- Two drive motors are held by their gearboxes and stick out forward. This part carries their free tails.
- Datum: x from the robot's middle, y forward of the rear axle, z above ground.
- Tails: cylinders 76 mm in diameter, axes at x ±56 and z 218, ending at y 808. Behind y 780 the motors are 90 mm in diameter.
- Each motor can be shifted 8 mm back or 2 mm forward to set its chain, and must stay supported.
- Hull front wall: inner face at y 816. It may be drilled.
- Hull floor: top at z 109, with a 4 mm inside bend radius where it meets the wall.
- Load: 130 N down on each tail when the robot drops off a kerb.
- Inside the hull, dry but dusty.
- 25 a year.

A shelf on the front wall can hold both tails at once, so one bracket does for two motors. It is 3 mm 5052, cut and folded once, 176 mm wide.

The shelf's top is at z 180, exactly under the tails, and reaches back to y 784, just short of the motors' thicker bodies. A motor drawn fully back still lies on about 16 mm of it. Drawn forward, it ends just before the bend begins.

At the shelf's edge 130 N has a 29 mm lever. Spread over 60 mm of width, that gives 130 × 29 / (60 × 3² / 6) = 42 MPa, low for this alloy.

The upright leg stops at z 113 and so clears the floor's bend. Pressed-in nuts, four M6 and two M4, let it be screwed on from outside the hull, where there is room for a spanner.

CAD program (build123d, mm):

```python
"""Motor rest. y = 0 is the front wall's inner face, 816 forward of the rear axle; x and z are the brief's."""

import math
from build123d import *

X, Y, Z = Vector(1, 0, 0), Vector(0, 1, 0), Vector(0, 0, 1)
CUT = Mode.SUBTRACT
SIDES = (-1, 1)


def both(*points):
    """Each point and its image on the other side."""
    return [(s * p[0], *p[1:]) for p in points for s in SIDES]


CLINCH = {4: (5.4, 7.9, 2), 5: (6.4, 8.7, 2), 6: (8.7, 11, 4)}  # hole, body, height
AXLE_Z = 180
HULL_T = 4
DECK_T = 3
FLOOR_Z = 105
NOSE_BOLTS, NOSE_SCREWS = both((73, 135), (73, 159)), both((73, 122))


def work_plane(axis, at):
    """Square to x it shows (y, z), to y (x, z), to z (x, y)."""
    return {"x": Plane.YZ.offset(at), "y": Plane.XZ.offset(-at), "z": Plane.XY.offset(at)}[axis]


def raise_outline(axis, a, b, corners, mode):
    """Extrudes from a to b an outline of corners, each one point or the three points of an arc."""
    with BuildSketch(work_plane(axis, min(a, b))) as sketch:
        with BuildLine():
            for here, after in zip(corners, corners[1:] + corners[:1]):
                if len(here) == 3:
                    ThreePointArc(*here)
                if (here[-1] - after[0]).length > 1e-6:
                    Line(here[-1], after[0])
        make_face()
    extrude(sketch.sketch, amount=abs(b - a), dir={"x": X, "y": Y, "z": Z}[axis], mode=mode)


def rounded(points):
    """The corners of a polygon; a third number rounds that corner."""
    corners = []
    for k, p in enumerate(points):
        here = Vector(*p[:2])
        if len(p) == 2:
            corners.append([here])
            continue
        u, v = ((Vector(*points[i % len(points)][:2]) - here).normalized() for i in (k - 1, k + 1))
        half = math.acos(u.dot(v)) / 2
        reach = p[2] / math.tan(half)
        corners.append([here + u * reach, here + (u + v).normalized() * (p[2] / math.sin(half) - p[2]), here + v * reach])
    return corners


def prism(axis, a, b, points, mode=Mode.ADD):
    raise_outline(axis, a, b, rounded(points), mode)


def bosses(axis, a, b, d, points=((0, 0),), mode=Mode.ADD):
    plane = work_plane(axis, (a + b) / 2)
    with Locations(*[plane.location * Pos(p[0], p[1]) for p in points]):
        Cylinder(d / 2, abs(b - a), mode=mode)


def holes(axis, a, b, d, points=((0, 0),)):
    bosses(axis, a, b, d, points, CUT)


def folded(axis, a, b, t, path, inside=None):
    """Sheet of thickness t on the left of a path; each bend's inside radius is t unless given."""
    r = inside or t
    ways = [(Vector(*q) - Vector(*p)).normalized() for p, q in zip(path, path[1:])]
    near, far = [], []
    for k, p in enumerate(path):
        u, v = ways[max(k - 1, 0)], ways[min(k, len(ways) - 1)]
        q = Vector(*p) + Z.cross(u + v) * (t / (1 + u.dot(v)))
        radii = ((), ()) if k in (0, len(ways)) else ((r + t,), (r,)) if u.cross(v).Z > 0 else ((r,), (r + t,))
        near.append((*p, *radii[0]))
        far.append((q.X, q.Y, *radii[1]))
    prism(axis, a, b, near + far[::-1])


with BuildPart() as rest:
    folded("x", -88, 88, DECK_T, [(0, FLOOR_Z + 2 * HULL_T), (0, AXLE_Z), (-32, AXLE_Z)])
    holes("y", -DECK_T, 0, CLINCH[6][0], NOSE_BOLTS)
    holes("y", -DECK_T, 0, CLINCH[4][0], NOSE_SCREWS)

result = rest.part
```
